Our instrument's control panel has five push keys under one unbroken film that keeps spills out. You are designing the key cap between film and switch.

Measure depths from the film's underside, which the key should just touch. The panel's opening is 21 x 15 mm with 3 mm corners and reaches 4 mm deep. Below it stands a tactile switch on a board. Its head is 3.8 mm square and 3 mm high, with its top at 3.7 mm. The head rises from a round shoulder, 6.8 mm across, at 6.7 mm. The switch body, 12 mm square, begins at 7.5 mm.

Travel is 0.3 mm, and a gloved finger presses with about 4 N, often off centre. A key that comes loose from its switch must stay in the panel. The closest keys are 18.5 mm apart, across the opening's 15 mm side. We need 2,500 a year.

The key has to fill its opening, sit on a small square head and be unable to escape forwards. At 2,500 a year an ABS moulding does all three in one piece.

The body is 20 x 14 mm, at least 0.5 mm smaller than the opening on each side, so an off-centre press doesn't jam it. Its top lies level with the film's underside and has a 0.6 mm rounded edge where the film bends.

A 23 x 17 mm flange at the foot is 1 mm larger than the opening all round and holds the key in. It starts 0.4 mm below the panel, and neighbouring flanges still have 1.5 mm between them.

The central socket is 3.75 mm square, a light press on the 3.8 mm head. Its end stands on the switch's round shoulder, so the finger's force goes there and not into the press fit. Top and skirt are 1.5 mm thick, so they cool evenly. The socket's walls, though, are 1.2 mm thick where they meet the top, about 80% of its thickness, and can leave a faint sink mark in the visible face. Before the mould is cut, the socket should shrink to 5.5 mm square outside; its walls are then 0.9 mm, under 60% of the top.

CAD program (CadQuery, mm):

```python
"""Key."""

import cadquery as cq

DRAFT = 1
KEY = (20, 14)
KEY_SKIRT = 5.6
KEY_FLANGE = (23, 17)
PANEL_DEEP = 11


def slab(plane, size, radius, height):
    """A rounded rectangle, extruded from the plane with draft."""
    plan = cq.Sketch().rect(*size).vertices().fillet(radius)
    return plane.placeSketch(plan).extrude(height, taper=DRAFT)


skirt = cq.Workplane("XY", origin=(0, 0, -KEY_SKIRT))
under = cq.Workplane(cq.Plane(origin=(0, 0, -1.5), xDir=(1, 0, 0), normal=(0, 0, -1)))

key = slab(skirt, KEY, 2.5, KEY_SKIRT).faces(">Z").edges().fillet(0.6)
key = key.union(slab(skirt, KEY_FLANGE, 4, 1.2))  # keeps the key in the panel
key = key.cut(slab(skirt, (KEY[0] - 3, KEY[1] - 3), 1, KEY_SKIRT - 1.5))
key = key.union(slab(under, (6.2, 6.2), 1.2, PANEL_DEEP - 5.8))  # socket for the switch's square head
key = key.cut(under.rect(3.75, 3.75).extrude(PANEL_DEEP - 1.5))

result = key
```
